Three of these pull a motor's two aluminium end housings onto an aluminium shell between them.

Measure from the head's seat on the rear housing. The front housing's tapped M3 hole starts 90.6 mm ahead of it, with 10.5 mm of full thread in die-cast aluminium. In between the screw runs through 3.3 mm holes, partly in the steel stator, and through 3.1 mm notches in the stator's two plastic end insulators. The head has room 6 mm wide and 3.9 mm high, and the driver comes straight from behind.

Each screw should clamp with 2 kN cold. In service the aluminium runs up to 90 K above room temperature, and the screws with it. The joint must not slip under 2.5 Nm. The screws sit inside the sealed motor. We need 30,000 a year.

Heat decides the strength. Over 90 K, aluminium outgrows steel by 90 × 11.6·10⁻⁶ × 90.6 = 0.095 mm. If the screw takes all of that, it gains about 1.2 kN, so 2 kN cold becomes 3.2 kN hot. That is beyond the 2.9 kN proof load of a class 8.8 M3. Class 10.9 stands about 4.2 kN.

At 30,000 a year the screw is headed from 23MnB4 wire, thread-rolled, hardened and zinc-plated.

It is 100 mm long under the head. That puts 9.4 mm, three diameters, into the soft casting and stops 1.1 mm before the thread runs out. Only the last 14 mm are threaded. The rest stays at the rolling blank's 2.68 mm, which needs no extra step and passes the 3.3 mm holes easily. The 3 mm thread passes the 3.1 mm notches with 0.1 mm to spare.

The head is 5.5 × 3 mm with a 2.5 mm hexagon socket, inside the room given.

CAD program (CadQuery, mm):

```python
"""Tie screw. M3, class 10.9; the plain shank is the thread's rolling blank."""

import math

import cadquery as cq

LEAD = 0.3  # chamfer on the head's top edge, and height of the cone under the head
TIE_L = 100
TIE_SHANK, TIE_ROLLED, TIE_HEAD, TIE_SOCKET = 2.68, 14, (5.5, 3), (2.5, 1.7)  # head and socket to ISO 4762

TIE_TOP = [
    (TIE_SHANK / 2, -LEAD),
    (TIE_SHANK / 2 + LEAD / 2, 0),
    (TIE_HEAD[0] / 2, 0),
    (TIE_HEAD[0] / 2, TIE_HEAD[1] - LEAD),
    (TIE_HEAD[0] / 2 - LEAD, TIE_HEAD[1]),
    (0, TIE_HEAD[1]),
]

key, depth = TIE_SOCKET
socket = cq.Workplane("XY", origin=(0, 0, TIE_HEAD[1])).polygon(6, key / math.cos(math.pi / 6)).extrude(-depth)
screw = (
    cq.Workplane("XZ")
    .polyline([(0, -TIE_L), (1.5, -TIE_L), (1.5, TIE_ROLLED - TIE_L), (TIE_SHANK / 2, TIE_ROLLED - TIE_L), *TIE_TOP])
    .close()
    .revolve(360, (0, 0, 0), (0, 1, 0))
    .cut(socket)
)

result = screw
```
